This bracket carries a lift's ball screw and its motor over the belt that joins them. Datum: column axis, base plate's top face.

The screw stands at (91, −20). Its support unit has a 35.98 mm spigot, 16 long, and four M4 screws on a 44 mm circle, and seats at z = 40. The motor hangs shaft down at (79.25, 69.2), seated at z = 32. It has a 50 mm pilot and four 5.5 mm holes on a 70 mm circle, and must shift to tension the belt.

Pulleys up to 42 mm across, their hubs and a lock nut fill z = 2 to 23. M5 screws come up through the base at (90, −56), (104, −56), (114.25, 69.2), (79.25, 104.2) and (44.25, 69.2).

The moving carriage sweeps a 68 mm radius, and out to x = 78 in front of y = −48. A post's face is at x = 113.5 from y = −0.5 to 44.5. Screw thrust peaks at 2,150 N, belt pull at 200 N. Dry cleanroom; 300 a year.

Screw and motor must stay parallel and at a set distance, so one piece of 6061 carries both, milled from a block and turned over once for the belt's side.

It is a bridge. A tunnel 48 mm wide and 23 mm high runs under both shafts, which leaves at least 3 mm round the pulleys. Above it the deck is 17 mm thick at the screw, where the 2,150 N thrust acts, and 9 mm at the motor. The feet stand where the M5 screws come up: a 14 mm deep leg in front and a solid foot round the back of the motor. Between them the sides are open to the belt.

The motor's pilot sits in a slot 50.1 mm wide and 1.5 mm longer than that, along the line between the shafts. M4 screws in the motor's 5.5 mm holes allow the same 1.5 mm, so the motor itself tensions the belt. The waist stays 2.5 mm off the carriage, and the side 1 mm off the post.

The model, in CadQuery:

```python
"""Drive bracket. A bridge over the lift belt that carries the screw's support and the servo motor."""

import math
import cadquery as cq

PITCH = {2: 0.4, 2.5: 0.45, 3: 0.5, 4: 0.7, 5: 0.8, 6: 1, 8: 1.25}
LEAD_IN = 0.5
FLANGE_W = 300
FLANGE_T = 9
COLUMN_W = 260
COVER_T = 1.5
POST_T = 15
POST_FACE = COLUMN_W / 2 - COVER_T
PLATE_W = 156
SCREW_AT = (91, -20)
SCREW_TURN = math.degrees(math.atan2(SCREW_AT[1], SCREW_AT[0])) + 90  # a flat of the support unit faces the column axis
SUPPORT_Z, SUPPORT_W, SUPPORT_D, SUPPORT_PCD = 49, 44, 36, 44
SERVO_Z = 41
SERVO_W = 60
SERVO_PILOT = 50
SERVO_PCD = 70
SERVO_WAY = 97.5
SERVO_SPAN = 90
BRACKET_DECK, BRACKET_TUNNEL, BRACKET_LEGS = 32, 24, [(90, -56), (104, -56)]
CARRIAGE_R = 68


def polar(r, angle, centre=(0, 0)):
    return centre[0] + r * math.cos(math.radians(angle)), centre[1] + r * math.sin(math.radians(angle))


def bolt_circle(pcd, angles, centre=(0, 0)):
    """Points at the given angles."""
    return [polar(pcd / 2, a, centre) for a in angles]


def tap_depth(size, engaged):
    """The depth of a blind thread, with three pitches of room under the screw."""
    return round(engaged + 3 * PITCH[size] + 0.4, 1)


def level(z):
    return cq.Workplane("XY", origin=(0, 0, z))


def nearest(body, *points):
    """The upright edges nearest to the given points of the outline."""
    uprights = body.edges("|Z")
    return body.newObject([uprights.edges(cq.selectors.NearestToPointSelector((*p, top / 2))).val() for p in points])


SERVO_AT = polar(SERVO_SPAN, SERVO_WAY, SCREW_AT)
SERVO_SCREWS = bolt_circle(SERVO_PCD, (0, 90, 180, 270), SERVO_AT)
BRACKET_SCREWS = BRACKET_LEGS + SERVO_SCREWS[:3]
SUPPORT_SCREWS = bolt_circle(SUPPORT_PCD, [SCREW_TURN + a for a in (45, 135, 225, 315)], SCREW_AT)

top, deck, side = SUPPORT_Z - FLANGE_T, BRACKET_DECK - FLANGE_T, POST_FACE - POST_T - 1
front, ear, waist = BRACKET_LEGS[0][1] - 7, PLATE_W / 2 + 4, CARRIAGE_R + 2.5

servo_mount = (
    cq.Workplane("XY")
    .transformed(rotate=(0, 0, 45), offset=(*SERVO_AT, 0))
    .rect(SERVO_W + 4, SERVO_W + 4)
    .extrude(top)
    .edges("|Z")
    .fillet(10)
)
bracket = (
    cq.Workplane("XY")
    .polyline([(ear, front), (side, front), (side, SERVO_AT[1]), (waist, SERVO_AT[1]), (waist, -16), (65, -41), (ear, -45)])
    .close()
    .extrude(top)
    .union(servo_mount)
)
bracket = nearest(bracket, (side, 57), (waist, 33), (waist, -16), (ear, -45)).fillet(7.5)
bracket = nearest(bracket, (ear, front), (side, front), (65, -41)).fillet(4)

servo_step = (
    cq.Workplane("XY")
    .box(FLANGE_W, FLANGE_W, top, centered=(True, False, False))
    .translate((0, SCREW_AT[1] + SUPPORT_W / 2 + 6, SERVO_Z - FLANGE_T))
)
belt_tunnel = (
    cq.Workplane("XY")
    .center(*polar(SERVO_SPAN / 2, SERVO_WAY, SCREW_AT))
    .slot2D(SERVO_SPAN + 2 * BRACKET_TUNNEL, 2 * BRACKET_TUNNEL, SERVO_WAY)
    .extrude(deck)
)
cross_tunnel = (
    cq.Workplane("XY")
    .box(FLANGE_W, SERVO_AT[1] - front - 28, deck, centered=(True, False, False))
    .translate((0, front + 14, 0))
)
# the motor slides here, on M4 screws in its 5.5 holes, to tension the belt
servo_slot = (
    cq.Workplane("XY")
    .center(*SERVO_AT)
    .slot2D(1.5 + SERVO_PILOT + 0.1, SERVO_PILOT + 0.1, SERVO_WAY)
    .extrude(top)
)
bracket = bracket.cut(servo_step).cut(belt_tunnel).cut(cross_tunnel).cut(servo_slot)

bracket = (
    bracket
    .copyWorkplane(level(top))
    .pushPoints([SCREW_AT])
    .cskHole(SUPPORT_D, SUPPORT_D + 2 * LEAD_IN, 90)
    .copyWorkplane(level(top))
    .pushPoints(SUPPORT_SCREWS)
    .hole(4, tap_depth(4, 10.4))
    .copyWorkplane(level(SERVO_Z - FLANGE_T))
    .pushPoints(SERVO_SCREWS)
    .hole(4, 10.5)
    .copyWorkplane(level(0))
    .pushPoints(BRACKET_SCREWS)
    .circle(5 / 2)
    .cutBlind(tap_depth(5, 8.4))
)

result = bracket
```
